- Small gear that carries a larger wheel and turns with it on a fixed steel pin, 3 mm in diameter.
- Two such pairs sit end to end on one pin, between fixed faces 22.45 mm apart; they must turn independently.
- Carried wheel: 4 mm wide, bore 7 mm in steel or 6.95 mm in plastic. It must not slip.
- Driven gear: 33 teeth, module 0.8, 20°, profile shift −0.3, up to 5 mm wide, on an axis 18.8 mm away.
- Worst torque 0.23 N m, both ways, at up to 1,875 rpm.
- Grease-lubricated for life in a closed case.
- Yearly need: 720.

This piece is gear, hub and bearing in one, so the material has to suit the pin. Phosphor bronze runs on a greased steel pin and needs no bush.

The 18.8 mm centre distance leaves 14 teeth. A shift of +0.3 avoids undercut. The tooth force is 0.23 N m / 5.6 mm = 41 N, about 34 MPa in bending over a 5 mm face.

The teeth are 6.5 mm wide, so they cover the driven gear while the pair floats. Above them a shank of 7.03 mm diameter takes the wheel as a press fit, helped by a straight knurl. It is 4.5 mm long, 0.5 mm more than the wheel, so the bronze end touches the neighbour and not the wheel. Two lengths of 11 mm leave 0.45 mm of end play in all.

The bore is 3.05 mm. A steel wheel closes it as it is pressed on, so those pairs are reamed again.

The part in build123d (millimetres):

```python
"""Cluster pinion."""

import math
from build123d import *

LEAD_IN = 0.5
PIN_EDGE = 0.3
MODULE, SHIFT, BACKLASH = 0.8, 0.3, 0.06
PINION_TEETH = 14
PINION_W, PINION_SHANK_L, PINION_SHANK_D, PINION_BORE = 6.5, 4.5, 7.03, 3.05  # the shank has a straight knurl
SIDES = (-1, 1)


def polar(radius, angle, aside=0.0):
    a = math.radians(angle)
    return radius * math.cos(a) - aside * math.sin(a), radius * math.sin(a) + aside * math.cos(a)


def turned(*profile):
    """The half section of a round piece, from (diameter, z) corners."""
    with BuildSketch(Plane.XZ) as half:
        Polygon(*[(d / 2, z) for d, z in profile], align=None)
    return half.sketch


def tip_diameter(teeth, shift):
    return MODULE * (teeth + 2 + 2 * shift)


def gear_outline(teeth, shift):
    """Involute teeth of 20 degrees, the first on the x axis."""
    pressure, pitch = math.radians(20), MODULE * teeth / 2
    base, tip = pitch * math.cos(pressure), tip_diameter(teeth, shift) / 2
    root = tip - 2.25 * MODULE
    thick = MODULE * (math.pi / 2 + 2 * shift * math.tan(pressure)) - BACKLASH

    def half(radius):
        roll = math.acos(min(base / radius, 1))
        return math.degrees(thick / (2 * pitch) + math.tan(pressure) - pressure - math.tan(roll) + roll)

    flank = (base, (base + tip) / 2, tip)
    with BuildSketch() as tooth:
        with BuildLine():
            for s in SIDES:
                ThreePointArc(*[polar(r, s * half(r)) for r in flank])
            ThreePointArc(*[polar(tip, s * half(tip)) for s in (-1, 0, 1)])
            Polyline(polar(base, half(base)), polar(root - 0.5, half(base)), polar(root - 0.5, -half(base)), polar(base, -half(base)))
        make_face()
    with BuildSketch() as outline:
        Circle(root)
        with PolarLocations(0, teeth):
            add(tooth.sketch)
    return outline.sketch


def bore_profile(d, z0, z1, lead=LEAD_IN):
    """A bore with a lead-in at both mouths, from the top down."""
    return (d + 2 * lead, z1), (d, z1 - lead), (d, z0 + lead), (d + 2 * lead, z0)


teeth = PINION_TEETH
shift = SHIFT
width = PINION_W
bore = PINION_BORE
hub_d = PINION_SHANK_D
hub_l = PINION_SHANK_L

with BuildPart() as wheel:
    extrude(gear_outline(teeth, shift), width)
    if hub_l:
        top = width + hub_l
        revolve(turned((0, width), (hub_d, width), (hub_d, top - PIN_EDGE), (hub_d - 2 * PIN_EDGE, top), (0, top)))
    revolve(turned((0, 0), (0, width + hub_l), *bore_profile(bore, 0, width + hub_l, PIN_EDGE)), mode=Mode.SUBTRACT)

result = wheel.part
```
